- Core of a small steering servo: carries motor, angle sensor and the lower ends of all gear axes. 200,000 a year; dust, 0 to 40 °C.
- Datum: centre of the servo's underside, z up; axes on y = 0.
- Covers meet it at z 3.6 (40.3 x 20.3) and z 25 (40 x 20), with rebates 0.8 deep, 0.5 in. Four 2 mm screws pass at (±17.7, ±7.7).
- Motor: 16 x 17, x -10.5, front at z 20.8; nose 5 x 1; two 1.5 holes on radius 5, at 90° and 210° from +x. Its pinion reaches z 24.3.
- Sensor: body 10 x 11.2 x 4, 1.2 longer toward -y, top at z 17.8, x 9.9; 5 mm bush, 3 mm shaft upward.
- Pins, 1.5 mm: x -1.2, foot z 19.6, gear face z 22.2; x -10.5, foot z 25.6, gear face z 27.8.
- Bearing, 6 mm bore: x 9.9, from z 25.5; 140 N sideways.
- A 15.7 mm wheel drops onto the first pin. Another turns round the second pin from z 23.45, with an 8 mm hollow from below. The output wheel, 17.5 mm, turns round the bearing from z 25.5.
- Board top: z 3.6. Grommet notch: +x end, 5.6 wide, up to z 6.

One moulding holds the foot of every axis, so the centre distances there come from one tool. PA6-GF30 is stiff enough for thin walls: 1.35 mm round a 1.2 mm deck, hollowed from both ends with 0.5° draft.

The second pin stands directly above the motor, so a bridge spans the pinion, with its underside at z 24.6. The pin's boss on it is hollowed 0.1 mm clear of the 15.7 mm wheel, which can then drop straight past.

The bearing sits on a 5.99 mm journal with a shoulder for its inner ring. The load acts 5 mm above the deck, where the post is about 7 mm across: 140 x 5 / 30 mm³ = 23 MPa. Ribs tie the journal to the side walls.

Below the deck, the motor is glued into a cradle, and two pegs let it in with one polarity only. Two clips snap under the sensor, and crush ribs stop it turning. Steel blades through the deck form the clips' barbs, so the mould needs no side slides for them.

CAD program (FreeCAD, mm):

```python
"""Middle shell."""

import math
import FreeCAD as App
import Part
from FreeCAD import Vector

LENGTH, WIDTH, CORNER_R = 40, 20, 1.3
BASE_LENGTH, BASE_WIDTH = 40.3, 20.3  # at the lower seam, where the middle shell's draft ends
WALL, SHELL_WALL = 1.2, 1.35
DRAFT = 0.5
ROOT_R = 0.3  # inside corners of the mouldings
LOWER_SEAM = 3.6
UPPER_SEAM = 25
LIP = 0.55
LIP_H = 0.8
LEAD_IN = 0.3
CRUSH_R = 0.3
CRUSH_H = 0.1
SCREW_X, SCREW_Y = 17.7, 7.7
SCREW_CLEAR = 2.4
POST_R = 2.1
PIN_BOSS_D = 3.6
RIB_T = 0.9
STOP_Z = 31
STAGE_1_CENTRES, STAGE_1_TIP_D = 9.3, 15.7
STAGE_2_CENTRES = STAGE_1_CENTRES
STAGE_4_CENTRES, STAGE_4_TIP_D = 11.1, 17.5
TIP_ROOM = 0.3
OUTPUT_X = 9.9
MIDDLE_X = OUTPUT_X - STAGE_4_CENTRES
END_X = MIDDLE_X - STAGE_2_CENTRES
MOTOR_X = MIDDLE_X - STAGE_1_CENTRES
DECK_UNDER, DECK_Z = 20.8, 22
PIN_SEAT = 1.49
PIN_LEAD_IN = 0.2
PIN_TOP, MIDDLE_PIN_L, END_PIN_L = 35.6, 16, 10
END_PLAY, FACE_GAP = 0.15, 0.25  # along each shaft, and between wheels that overlap
GEAR_1_Z = 22.2
GEAR_1_FACE = 1
GEAR_2_FACE = 1.8
GEAR_2_Z = GEAR_1_Z + GEAR_1_FACE + FACE_GAP
OUTPUT_Z = GEAR_2_Z + GEAR_2_FACE + FACE_GAP  # gear 3 runs on the end of gear 1
SHAFT_D = 6
SHAFT_PLAY = 0.01
BEARING_W = 3
INNER_RING_D = 7.2
JOURNAL_BORE, JOURNAL_RIB_H = 3.3, 2.8
BRIDGE_D, BRIDGE_CUT, BRIDGE_UNDER, BRIDGE_TOP, END_BOSS_TOP = 7.4, 0.8, 24.6, 25.7, 27.8
DROP_ROOM = 0.1  # between the end pin's boss and gear 1 on its way down
CRADLE_Z, CRADLE_ANGLE, CRADLE_T, SEAT_PLAY, MIDDLE_BOSS_Z = 12, 42, 1.1, 0.05, 18.6
POT_SEAT_Z, POT_SEAT_D, POT_WALL_L, POT_WALL_Z, POT_RIB_PITCH = 17.8, 7.2, 8, 15.2, 6
CLIP_W, CLIP_T, CLIP_NOSE, BARB, CLIP_WINDOW = 4, 1, 1.2, 0.4, 1.1  # two clips hold the potentiometer on its seat
LEDGE_XS, LEDGE_Y, BOARD_PLAY = (0, OUTPUT_X), 7.6, 0.15  # the board lies between these ribs of shell and cover
MOTOR_D = 16
NOSE_D = 5
PEG_R, PEG_ANGLES, PEG_D, PEG_H = 5, (90, 210), 1.5, 0.8  # two pegs keep the can from turning, and let it in with one polarity only
POT_W = 10
POT_H = 4
POT_BUSH_D = 5
POT_TAIL = 1.2  # the body is longer on the side of its pins, so it fits its pocket one way only
BOARD_Z = LOWER_SEAM - LIP_H
BOARD_T = 0.8
LEAD_Z = 4.4
NECK_W = 5.6
NECK_H = 3.2
CORNERS = [(sx * SCREW_X, sy * SCREW_Y) for sx in (-1, 1) for sy in (-1, 1)]


def polar(radius, degrees):
    return radius * math.cos(math.radians(degrees)), radius * math.sin(math.radians(degrees))


def rectangle(x, y, length, width, r=0):
    """Corners (x, y, radius) of a rectangle centred on x, y."""
    u, v = length / 2, width / 2
    return [(x - u, y - v, r), (x + u, y - v, r), (x + u, y + v, r), (x - u, y + v, r)]


def drafted(corners, z, height, taper=DRAFT):
    """Solid on a right-angled, counterclockwise plan that narrows from z; a negative height hangs."""
    inset = abs(height) * math.tan(math.radians(taper))
    count = len(corners)
    faces, rims = [], ([], [])
    for i, (x, y, r) in enumerate(corners):
        corner = Vector(x, y, z)
        last, following = corners[i - 1], corners[(i + 1) % count]
        before = (corner - Vector(last[0], last[1], z)).normalize()
        after = (Vector(following[0], following[1], z) - corner).normalize()
        turn = before.cross(after).z  # 1 at an outer corner, -1 at an inner one
        inward = after - before
        far_corner = corner + inward * (turn * inset) + Vector(0, 0, height)
        far_r = r - turn * inset if r else 0
        for rim, point, radius in (rims[0], corner, r), (rims[1], far_corner, far_r):
            middle = point + inward * (radius * (1 - math.sqrt(0.5)))
            rim.append((point - before * radius, middle, point + after * radius))
        if r:
            side = Part.makeLine(rims[0][i][0], rims[1][i][0])
            faces.append(side.revolve(corner + inward * r, Vector(0, 0, turn), 90))
    for rim in rims:
        edges = []
        for i, (start, middle, end) in enumerate(rim):
            if corners[i][2]:
                edges.append(Part.Arc(start, middle, end).toShape())
            edges.append(Part.makeLine(end, rim[(i + 1) % count][0]))
        faces.append(Part.Face(Part.Wire(edges)))
    for i in range(count):
        j = (i + 1) % count
        a, b, c, d = rims[0][i][2], rims[0][j][0], rims[1][j][0], rims[1][i][2]
        faces.append(Part.Face(Part.makePolygon([a, b, c, d, a])))
    skin = Part.makeCompound(faces)
    skin.sewShape()
    return Part.makeSolid(skin)


def drafted_round(x, radius, z, height, taper=DRAFT, y=0):
    """Round post that narrows from z; a negative height hangs."""
    end_radius = radius - abs(height) * math.tan(math.radians(taper))
    return Part.makeCone(radius, end_radius, abs(height), Vector(x, y, z), Vector(0, 0, 1 if height > 0 else -1))


def room(z, length, width, depth, floor_r=0):
    """The hollow of a shell from its mouth at z, between its walls and its four corner posts; a negative depth goes down."""
    x, y, post_x, post_y = length / 2, width / 2, SCREW_X - POST_R, SCREW_Y - POST_R
    r, height = 2 * ROOT_R, abs(depth)
    half = [(x, -post_y, r), (x, post_y, r), (post_x, post_y, POST_R), (post_x, y, r), (-post_x, y, r), (-post_x, post_y, POST_R)]
    hollow = drafted(half + [(-u, -v, q) for u, v, q in half], 0, height)
    if floor_r:
        hollow = hollow.makeFillet(floor_r, [e for e in hollow.Edges if abs(e.CenterOfMass.z - height) < 1e-3])
    if depth < 0:
        hollow.rotate(Vector(0, 0, 0), Vector(1, 0, 0), 180)
    hollow.translate(Vector(0, 0, z))
    return hollow


def wheel_room():
    """Walls and posts are thinned beside the output wheel."""
    return drafted_round(OUTPUT_X, STAGE_4_TIP_D / 2 + TIP_ROOM, OUTPUT_Z - FACE_GAP, STOP_Z - OUTPUT_Z + FACE_GAP)


def clip_windows():
    """The room of the two steel blades that pass through the deck and form the clips' barbs."""
    barb_z = POT_SEAT_Z - POT_H - SEAT_PLAY
    offset = (POT_W + 2 * SEAT_PLAY - CLIP_WINDOW) / 2
    return [
        drafted(rectangle(OUTPUT_X + side * offset, 0, CLIP_WINDOW, CLIP_W + 2 * SEAT_PLAY), barb_z, DECK_Z - barb_z, -DRAFT)
        for side in (-1, 1)
    ]


def potentiometer_clips():
    """Two arms under the deck, each with a ramp that the potentiometer pushes aside."""
    tip_z, face_x = POT_SEAT_Z - POT_H - CLIP_NOSE, POT_W / 2 + SEAT_PLAY
    half, rise = face_x + SEAT_PLAY, CLIP_NOSE - SEAT_PLAY
    top = half - rise / math.tan(math.radians(62))
    outline = [(-half, 0), (half, 0), (top, rise), (-top, rise), (-half, 0)]
    ramp = Part.Face(Part.makePolygon([Vector(OUTPUT_X + u, -CLIP_W, tip_z + v) for u, v in outline]))
    ramp = ramp.extrude(Vector(0, 2 * CLIP_W, 0))
    clips = []
    for side in (-1, 1):
        x = OUTPUT_X + side * (face_x + (CLIP_T - BARB) / 2)
        arm = drafted(rectangle(x, 0, CLIP_T + BARB + 2 * SEAT_PLAY, CLIP_W), DECK_UNDER, tip_z - DECK_UNDER)
        clips.append(arm.cut(ramp))
    return clips


def potentiometer_pocket():
    """Seat, and two walls whose crush ribs keep the body from turning; a rib ties them to the side walls and stiffens the deck."""
    middle_y, body, depth = -POT_TAIL / 2, POT_W + POT_TAIL, DECK_UNDER - POT_WALL_Z
    inside = BASE_WIDTH / 2 - WALL
    seat_h = DECK_UNDER - POT_SEAT_Z
    pocket = drafted_round(OUTPUT_X, POT_SEAT_D / 2, DECK_UNDER, -seat_h)
    parts = [drafted(rectangle(OUTPUT_X, 0, RIB_T, 2 * inside), DECK_UNDER, -seat_h)]
    for side in (-1, 1):
        wall_y = middle_y + side * (body + 2 * SEAT_PLAY + CRADLE_T) / 2
        parts.append(drafted(rectangle(OUTPUT_X, wall_y, POT_WALL_L, CRADLE_T), DECK_UNDER, -depth))
        crush_y = middle_y + side * (body + 2 * CRUSH_R - CRUSH_H) / 2
        for x in (OUTPUT_X - POT_RIB_PITCH / 2, OUTPUT_X + POT_RIB_PITCH / 2):
            parts.append(Part.makeCylinder(CRUSH_R, depth - LEAD_IN, Vector(x, crush_y, POT_WALL_Z + LEAD_IN)))
        rib_y = middle_y + side * (body + 4 * CRADLE_T) / 2
        y1, y2 = max(rib_y - 1.25 * CRADLE_T, -inside), min(rib_y + 1.25 * CRADLE_T, inside)
        parts.append(drafted(rectangle(OUTPUT_X, (y1 + y2) / 2, RIB_T, y2 - y1), DECK_UNDER, LEAD_IN - depth))
    return pocket.fuse(parts).removeSplitter()


def output_journal():
    """The post of the lower bearing, with a shoulder for its inner ring and a rib to each side wall; gear 1 runs past it."""
    height = OUTPUT_Z - DECK_Z
    journal = drafted_round(OUTPUT_X, INNER_RING_D / 2 - 0.1, OUTPUT_Z, -height, -DRAFT)
    journal = journal.cut(Part.makeCone(STAGE_1_TIP_D / 2 + 0.2, STAGE_1_TIP_D / 2 + 0.24, height, Vector(MIDDLE_X, 0, DECK_Z)))
    rib = drafted(rectangle(OUTPUT_X, 0, RIB_T, WIDTH - 2 * WALL), DECK_Z, JOURNAL_RIB_H)
    seat = Part.makeCylinder((SHAFT_D - SHAFT_PLAY) / 2, BEARING_W - END_PLAY, Vector(OUTPUT_X, 0, OUTPUT_Z))
    seat = seat.makeChamfer(LEAD_IN, [e for e in seat.Edges if e.BoundBox.ZMin > OUTPUT_Z + 1])
    return journal.fuse([rib, seat]).removeSplitter()


def journal_bore():
    """The seat of the potentiometer's bush, and the way of its shaft through the journal."""
    base = Vector(OUTPUT_X, 0, POT_SEAT_Z)
    bore = [Part.makeCone(POT_BUSH_D / 2 + LEAD_IN, POT_BUSH_D / 2, LEAD_IN, base)]
    for top, d in (DECK_UNDER, POT_BUSH_D + 2 * SEAT_PLAY), (OUTPUT_Z + BEARING_W - END_PLAY, JOURNAL_BORE):
        depth = top - POT_SEAT_Z
        bore.append(Part.makeCone(d / 2 + depth * math.tan(math.radians(DRAFT)), d / 2, depth, base))
    return bore


def end_boss():
    """The seat of the end pin; one side is hollowed so that gear 1 drops straight past it."""
    height = END_BOSS_TOP - BRIDGE_UNDER
    boss = drafted_round(END_X, PIN_BOSS_D / 2, BRIDGE_UNDER, height)
    return boss.cut(drafted_round(MIDDLE_X, STAGE_1_TIP_D / 2 + DROP_ROOM, BRIDGE_UNDER, height, -DRAFT))


foot, head = LOWER_SEAM - LIP_H, UPPER_SEAM + LIP_H

# walls with a locating lip at each end, hollowed from both sides to the deck
shell = drafted(rectangle(0, 0, BASE_LENGTH, BASE_WIDTH, CORNER_R), LOWER_SEAM, UPPER_SEAM - LOWER_SEAM)
shell = shell.fuse([
    drafted(rectangle(0, 0, LENGTH - 2 * LIP, WIDTH - 2 * LIP, CORNER_R - LIP), UPPER_SEAM, LIP_H, 1),
    drafted(rectangle(0, 0, BASE_LENGTH - 2 * LIP, BASE_WIDTH - 2 * LIP, CORNER_R - LIP), LOWER_SEAM, -LIP_H, 1),
]).removeSplitter()
shell = shell.cut(room(foot, BASE_LENGTH - 2 * SHELL_WALL, BASE_WIDTH - 2 * SHELL_WALL, DECK_UNDER - foot, ROOT_R))
shell = shell.cut(room(head, LENGTH - 2 * SHELL_WALL, WIDTH - 2 * SHELL_WALL, DECK_Z - head, ROOT_R))
shell = shell.cut(wheel_room())

# on the deck: output journal, thrust boss of gear 1, bridge over the pinion
shell = shell.fuse(output_journal())
shell = shell.fuse(Part.makeCylinder(PIN_BOSS_D / 2, GEAR_1_Z - DECK_Z, Vector(MIDDLE_X, 0, DECK_Z)))
bridge_h = BRIDGE_TOP - DECK_Z
bridge = drafted_round(END_X, BRIDGE_D / 2, DECK_Z, bridge_h)
bridge = bridge.cut(drafted(rectangle(END_X + BRIDGE_CUT + BRIDGE_D / 2, 0, BRIDGE_D, BRIDGE_D), DECK_Z, bridge_h, -DRAFT))
shell = shell.fuse(bridge)
shell = shell.fuse(end_boss()).removeSplitter()

# under the deck: motor cradle, potentiometer pocket, ribs that hold the board down
cradle_h = DECK_UNDER - CRADLE_Z
wing_x = MOTOR_X + polar(MOTOR_D / 2, CRADLE_ANGLE)[0]
cradle = drafted_round(MOTOR_X, MOTOR_D / 2 + CRADLE_T, DECK_UNDER, -cradle_h)
cradle = cradle.fuse(drafted(rectangle(wing_x, 0, 2 * CRADLE_T, WIDTH - WALL), DECK_UNDER, -cradle_h))
cradle = cradle.cut(drafted(rectangle(wing_x - LENGTH / 2, 0, LENGTH, WIDTH), DECK_UNDER, -cradle_h, -DRAFT))
cradle = cradle.cut(drafted_round(MOTOR_X, MOTOR_D / 2 + SEAT_PLAY, DECK_UNDER, -cradle_h, -DRAFT))
shell = shell.fuse(cradle.removeSplitter())
boss_h = DECK_UNDER - MIDDLE_BOSS_Z
middle_boss = drafted_round(MIDDLE_X, PIN_BOSS_D / 2, DECK_UNDER, -boss_h)
middle_boss = middle_boss.cut(drafted_round(MOTOR_X, MOTOR_D / 2 + CRADLE_T / 3, DECK_UNDER, -boss_h, -DRAFT))
shell = shell.fuse(middle_boss).removeSplitter()
for angle in PEG_ANGLES:
    peg_x, peg_y = polar(PEG_R, angle)
    peg = Part.makeCylinder(PEG_D / 2 - SEAT_PLAY, PEG_H, Vector(MOTOR_X + peg_x, peg_y, DECK_UNDER - PEG_H))
    peg = peg.makeChamfer(LEAD_IN, [e for e in peg.Edges if e.BoundBox.ZMax < DECK_UNDER - PEG_H / 2])
    shell = shell.fuse(peg)
shell = shell.fuse(potentiometer_pocket()).removeSplitter()
shell = shell.fuse(potentiometer_clips()).removeSplitter()
rib_l = (BASE_WIDTH - WALL) / 2 - LEDGE_Y
ledges = [
    drafted(rectangle(x, side * (LEDGE_Y + rib_l / 2), WALL, rib_l), DECK_UNDER, BOARD_Z + BOARD_T + BOARD_PLAY - DECK_UNDER)
    for x in LEDGE_XS
    for side in (-1, 1)
]
shell = shell.fuse(ledges).removeSplitter()

# holes, and the notch for the grommet
shell = shell.cut(clip_windows())
shell = shell.cut(drafted_round(MOTOR_X, (NOSE_D + SEAT_PLAY) / 2, DECK_UNDER, BRIDGE_UNDER - DECK_UNDER))
shell = shell.cut(Part.makeCone(NOSE_D / 2 + LEAD_IN, NOSE_D / 2, LEAD_IN, Vector(MOTOR_X, 0, DECK_UNDER)))
for tool in journal_bore():
    shell = shell.cut(tool)
for x, pin_l, mouth_z in (MIDDLE_X, MIDDLE_PIN_L, GEAR_1_Z), (END_X, END_PIN_L, END_BOSS_TOP):
    shell = shell.cut(Part.makeCylinder(PIN_SEAT / 2, END_PIN_L, Vector(x, 0, PIN_TOP - pin_l)))
    shell = shell.cut(Part.makeCone(PIN_SEAT / 2, PIN_SEAT / 2 + PIN_LEAD_IN, PIN_LEAD_IN, Vector(x, 0, mouth_z - PIN_LEAD_IN)))
for x, y in CORNERS:  # two core pins meet half-way in each screw hole
    shell = shell.cut(drafted_round(x, SCREW_CLEAR / 2, foot, (head - foot) / 2, y=y))
    shell = shell.cut(drafted_round(x, SCREW_CLEAR / 2, head, (foot - head) / 2, y=y))
notch_corner = Vector(BASE_LENGTH / 2 - 2 * WALL, -NECK_W / 2, LEAD_Z - 1.5 * NECK_H)
shell = shell.cut(Part.makeBox(4 * WALL, NECK_W, 2 * NECK_H, notch_corner))

result = shell.removeSplitter()
Part.show(result)
```
